Please design the ring that turns a lathe's 22 kN axial pull into jaw movement in a chuck. Depths are from the chuck's face, with the ring forward.

It slides 16 mm rearward in a greased 100 mm bore from a wall at depth 20. A fixed 56.8 mm tube with an O-ring reaches into it, to depth 40.

Three jaw hooks, 120° apart, must move inward 3.5 mm over that stroke. Each has a head 22 mm wide and 7.76 mm thick on a 14 mm neck pointing outward; the head's inner face, extended to depth 20, lies at radius 31. Each hook takes 24 kN. The ring enters from behind, over the hooks.

Three M10 screws on a 104.8 mm circle stand midway between hooks. At depth 47 a 92 mm retaining ring bolts on with six M5 x 25 screws on 81 mm, 25° either side of the M10s, their heads seated at depth 53.7. It traps a nut whose 67 mm nose reaches depth 45. We build 500 a year.

A movement of 3.5 in 16 mm fixes the slots at 12.3°. They rub under 24 kN each, so the piece is 16MnCr5, turned from tube, slotted on an angle plate, carburised and ground.

The slot floors start at radius 31, which leaves 2.5 mm over the 57 mm bore. The lips that pull the hooks are about 10 mm thick in front and thin toward the rear. I cut them away where about 5 mm is left, since they would run out thin beyond. The slots' sides are fully round, 8 mm across, because the lips bend about that corner. Lead-ins at the front pick up the hooks during assembly.

Three 12 mm flutes clear the M10 screws. A 6 mm long skirt at the rear centres the retaining ring.

The M5 holes start with 9 mm of plain bore. With 6.7 mm under the heads, each screw has 15.7 mm free to stretch and holds its preload better, with 9.3 mm left in thread.

The model, in build123d:

```python
"""Wedge."""

import math
from build123d import *

JAWS = 3
JAW_ANGLES = [k * 360 / JAWS for k in range(JAWS)]
SECTOR = 180 / JAWS  # from a jaw to the middle between two jaws
WEDGE_STROKE = 16
JAW_STROKE = 3.5
SLOPE = JAW_STROKE / WEDGE_STROKE
PLAY = 0.04  # ground sliding fits and turned pilots
GAP = 0.3  # between faces that must not touch
EDGE = 0.5  # lead-in chamfers
BODY_L = 81
RECESS_DEEP = 6
RECESS_Z = RECESS_DEEP - BODY_L
BOLT_CIRCLE = 104.8
CAVITY_D, CAVITY_Z = 100, -20  # the mounting holes open into it
TUBE_D = 57
SEAL_LEAD = 1.5  # length of the cone that leads the O-ring into the wedge
ROOT_SINK = 0.1  # of a round root, under the ground face that runs out in it
SLOT_FLOOR = 31  # from the axis, at the wedge's front face
HEAD_T = 7.8
NECK_W = 14
FLANK_GAP = 0.2
LIP_ROOT_D, LIP_ROOT_SPAN = HEAD_T + 2 * ROOT_SINK, 23  # the slot's sides are fully round
MOUTH_LEAD, MOUTH_ANGLE, MOUTH_R = 1.5, 30, 3  # leads the hook in under and between the lips
WEDGE_REAR, SKIRT_L = -47, 6
FLUTE_D, SKIRT_GAP = 12, 16  # clear the mounting screws
NOTCH_FROM, NOTCH_W, NOTCH_CORNER, NOTCH_FLOOR = 26, 34, 4.2, 3  # down the slot, where its lips would run out thin
RING_D = 92
RING_CIRCLE, RING_SPREAD = 81, 25
RING_SCREW_ANGLES = [a + SECTOR + side * RING_SPREAD for a in JAW_ANGLES for side in (-1, 1)]
RING_STRETCH = 9  # plain hole ahead of each thread: a long screw keeps its preload while the nut pries the ring
RING_DRILLED = RING_STRETCH + 13
NUT_L = 19
NUT_REAR = RECESS_Z + 11
NUT_FRONT = NUT_REAR + NUT_L
NOSE_D = 67
NUT_PLAY = 0.1
SCREW, SCREW_HOLE = 5, 5.5
UP = (Align.CENTER, Align.CENTER, Align.MIN)
DOWN = (Align.CENTER, Align.CENTER, Align.MAX)
SLOT_PLANE = Plane(origin=(SLOT_FLOOR, 0, CAVITY_Z), x_dir=(SLOPE, 0, -1), z_dir=(1, 0, SLOPE))


def incline(z, lift=0):
    """Distance from the axis, at height z, of the face that lies lift above the wedge slot's floor."""
    return SLOT_FLOOR + SLOPE * (CAVITY_Z - z) + lift * math.hypot(1, SLOPE)


def along_slot(z, lift):
    """How far down the slot that face reaches height z."""
    return SLOT_PLANE.to_local_coords(Vector(incline(z, lift), 0, z)).X


MOUTH_X, MOUTH_DEEP = incline(CAVITY_Z, HEAD_T) + MOUTH_LEAD - MOUTH_R, MOUTH_R / math.tan(math.radians(MOUTH_ANGLE))


def on_slot(s, y, lift):
    return SLOT_PLANE.from_local_coords((s, y, lift))


def roots(d, y, lift, z_from, z_to):
    return [(d, *(on_slot(along_slot(z, lift), side, lift) for z in (z_from, z_to))) for side in (y, -y)]


LIP_ROOTS = roots(LIP_ROOT_D, LIP_ROOT_SPAN / 2, HEAD_T / 2, CAVITY_Z, WEDGE_REAR - 1.5)


def drilled(holes):
    """What the drills take out along slanted holes."""
    with BuildPart(mode=Mode.PRIVATE) as drills:
        for d, mouth, end in holes:
            with Locations(Plane(end, z_dir=end - mouth)):
                Cylinder(d / 2, (end - mouth).length + d / 2, align=DOWN)
                Cone(d / 2, 0, 0.3 * d, align=UP)
    return drills.part


def both_sides(half):
    """A closed outline from its right half."""
    return half + [(-y, z) for y, z in reversed(half)]


outside, bore, skirt, nose = (CAVITY_D - PLAY) / 2, TUBE_D / 2, RING_D / 2, NOSE_D / 2 + 2 * NUT_PLAY
end, floor, neck = WEDGE_REAR - SKIRT_L, NUT_FRONT + GAP, NECK_W + 2 * FLANK_GAP
sides = drilled(LIP_ROOTS)
with BuildPart() as slot:
    with BuildSketch(SLOT_PLANE):
        Rectangle(CAVITY_D, LIP_ROOT_SPAN)
    extrude(amount=HEAD_T)
    with BuildSketch(SLOT_PLANE):
        Rectangle(CAVITY_D, neck)
    extrude(amount=outside - SLOT_FLOOR + 1)
    with BuildSketch(SLOT_PLANE.offset(NOTCH_FLOOR)):
        with Locations((NOTCH_FROM, 0)):
            RectangleRounded(NOTCH_W, NOTCH_W, NOTCH_CORNER, align=(Align.MIN, Align.CENTER))
    extrude(amount=outside - SLOT_FLOOR + 1)
    add(sides)
# Lead-ins under and between the lips
with BuildPart() as mouth:
    with BuildSketch(Plane.XZ):
        Polygon((MOUTH_X - MOUTH_R, CAVITY_Z), (MOUTH_X, CAVITY_Z - MOUTH_DEEP), (MOUTH_X + MOUTH_R, CAVITY_Z), align=None)
    extrude(amount=LIP_ROOT_SPAN / 2, both=True)
    with Locations([(MOUTH_X, way * LIP_ROOT_SPAN / 2, CAVITY_Z) for way in (1, -1)]):
        Cone(0, MOUTH_R, MOUTH_DEEP, align=DOWN)
    with BuildSketch(Plane.YZ.offset(MOUTH_X)):
        Polygon(*both_sides([(neck / 2 + MOUTH_LEAD, CAVITY_Z), (neck / 2 + MOUTH_LEAD - MOUTH_R, CAVITY_Z - MOUTH_DEEP)]), align=None)
    extrude(amount=outside, dir=(1, 0, 0))
with BuildPart() as wedge:
    with BuildSketch(Plane.XZ):
        Polygon(
            (bore + EDGE, CAVITY_Z), (outside - 2 * EDGE, CAVITY_Z), (outside, CAVITY_Z - 2 * EDGE),
            (outside, end + EDGE), (outside - EDGE, end), (skirt + GAP, end), (skirt, end + GAP), (skirt, WEDGE_REAR),
            (nose + GAP, WEDGE_REAR), (nose, WEDGE_REAR + GAP), (nose, floor),
            (bore + EDGE, floor), (bore, floor + EDGE), (bore, CAVITY_Z - SEAL_LEAD), align=None)
    revolve(axis=Axis.Z)
    with PolarLocations(0, JAWS):
        add(slot.part, mode=Mode.SUBTRACT)
        add(mouth.part, mode=Mode.SUBTRACT)
    # Flutes for the mounting screws
    with Locations((0, 0, end)):
        with PolarLocations(BOLT_CIRCLE / 2, JAWS, SECTOR):
            Cylinder(FLUTE_D / 2, CAVITY_Z - end, align=UP, mode=Mode.SUBTRACT)
            Box(2 * FLUTE_D, SKIRT_GAP, SKIRT_L, align=UP, mode=Mode.SUBTRACT)
    with Locations([Rot(0, 0, a) * Pos(RING_CIRCLE / 2, 0, WEDGE_REAR) for a in RING_SCREW_ANGLES]):
        Cylinder(SCREW / 2, RING_DRILLED, align=UP, mode=Mode.SUBTRACT)
        Cylinder(SCREW_HOLE / 2, RING_STRETCH, align=UP, mode=Mode.SUBTRACT)

result = wedge.part
```
